- Planet gear for both stages of a robot arm's joint drive. Three share the load in each stage.
- It meshes with a 12-tooth sun, shifted outward by 0.3 module, and a 54-tooth ring. Module 0.6, pressure angle 20 degrees, centre 9.9 mm from the sun's axis.
- Sun and ring are each thinned by 0.025 mm; each mesh should have 0.05 mm of backlash.
- It turns on a needle cage, 3.5 mm wide, on a 4 mm hardened pin, ground to m6 (4.004 to 4.012 mm). The needles are 1 mm thick and run directly in the gear.
- Flat steel faces stand 3.7 mm apart on either side.
- Worst load: 8 Nm at the output, on three pins at 9.9 mm.
- The gears are slid together along the axis, blind.
- 6,000 a year; greased for life.

The ring and sun leave (54 - 12) / 2 = 21 teeth. The sun is shifted out by 0.3 module, so the planet is shifted in by 0.3 and the centres stay at 9.9 mm.

Each pin carries 8 / (3 x 0.0099) = 269 N, half of it through each mesh. The teeth are loaded on both flanks in every turn, and the bore is the needles' outer race. Both need a hard surface, so the gear is hobbed from 16MnCr5 and case-hardened, then ground in the bore and on its faces.

The bore is ground to 6.02 mm, +0.008/0, which gives the needles 0.008 to 0.024 mm of play on the m6 pins. A bore of 6.01 mm would be too tight: it would leave 0.006 mm at best, and the thickest pins would bind by 0.002 mm. Some 2.4 mm of steel remains under the tooth roots. The face is 3.5 mm wide and leaves 0.2 mm of end play between the steel faces. A 0.5 mm chamfer on the teeth at one end finds the mesh in assembly, and a 0.3 mm chamfer leads the bore over its needles.

CAD program (CadQuery, mm):

```python
"""Arm planet."""

import math
import cadquery as cq

planet, face = 21, 3.5      # teeth of a planet, width of the second stage
MODULE, SHIFT, PRESSURE_ANGLE = 0.6, 0.3, 20
BACKLASH = 0.025      # off each gear's teeth: a mesh has 0.05, and runs free with its centres 0.06 out
TOOTH_LEAD = 0.5
PLANET_PIN, NEEDLE, NEEDLE_PLAY = 4, 1, 0.02      # play on a pin of 4.000; an m6 pin takes up 0.004 to 0.012 of it


def turned(profile):
    """A round part from its (radius, z) outline."""
    return cq.Workplane("XZ").polyline(profile).close().revolve(360, (0, 0, 0), (0, 1, 0))


def flank_angle(teeth, shift, r, thinner):
    """Half the angle that a tooth covers at radius r."""
    pressure, pitch = math.radians(PRESSURE_ANGLE), MODULE * teeth / 2
    there = math.acos(min(pitch * math.cos(pressure) / r, 1))
    return (MODULE * (math.pi / 2 + 2 * shift * math.tan(pressure)) - thinner) / (2 * pitch) + math.tan(pressure) - pressure - math.tan(there) + there


def tooth_flanks(teeth, shift, steps):
    """Points on each involute, all round from the first tooth on +x."""
    base = MODULE * teeth / 2 * math.cos(math.radians(PRESSURE_ANGLE))
    end = math.sqrt(tip_radius(teeth, shift) ** 2 - base * base)
    radii = [math.hypot(base, end * k / steps) for k in range(steps + 1)]
    return [[(r * math.cos(a), r * math.sin(a)) for r in radii[::-side] for a in [2 * math.pi * k / teeth + side * flank_angle(teeth, shift, r, BACKLASH)]]
            for k in range(teeth) for side in (-1, 1)]


def toothed(teeth, shift):
    """Under the base circle, the flanks run straight in to the root."""
    flanks, root = tooth_flanks(teeth, shift, 4), tip_radius(teeth, shift) - 2.25 * MODULE
    outline = cq.Workplane("XY").moveTo(*flanks[-1][-1])
    for k, flank in enumerate(flanks):
        if k % 2 == 0:
            for x, y in (flanks[k - 1][-1], flank[0]):
                scale = root / math.hypot(x, y)
                outline = outline.lineTo(x * scale, y * scale)
        outline = outline.lineTo(*flank[0])
        for n in range(0, len(flank) - 1, 2):
            outline = outline.threePointArc(flank[n + 1], flank[n + 2])
    return outline.close()


def tip_radius(teeth, shift):
    return MODULE * (teeth / 2 + shift + 1)


PLANET_BORE = PLANET_PIN + 2 * NEEDLE + NEEDLE_PLAY      # ground to +0.008/0


def tooth_lead(teeth, shift, front):
    """What the chamfer takes off the teeth at the end that goes in first."""
    tip = tip_radius(teeth, shift)
    return turned([(tip - TOOTH_LEAD, front), (tip + TOOTH_LEAD, front), (tip + TOOTH_LEAD, front - 2 * TOOTH_LEAD)])


gear = (
    toothed(planet, -SHIFT)
    .extrude(face)
    .cut(tooth_lead(planet, -SHIFT, face))
    .cut(cq.Workplane("XY").circle(PLANET_BORE / 2).extrude(face))
    .edges(cq.selectors.NearestToPointSelector((0, 0, face)))
    .chamfer(0.3)
)

result = gear
```
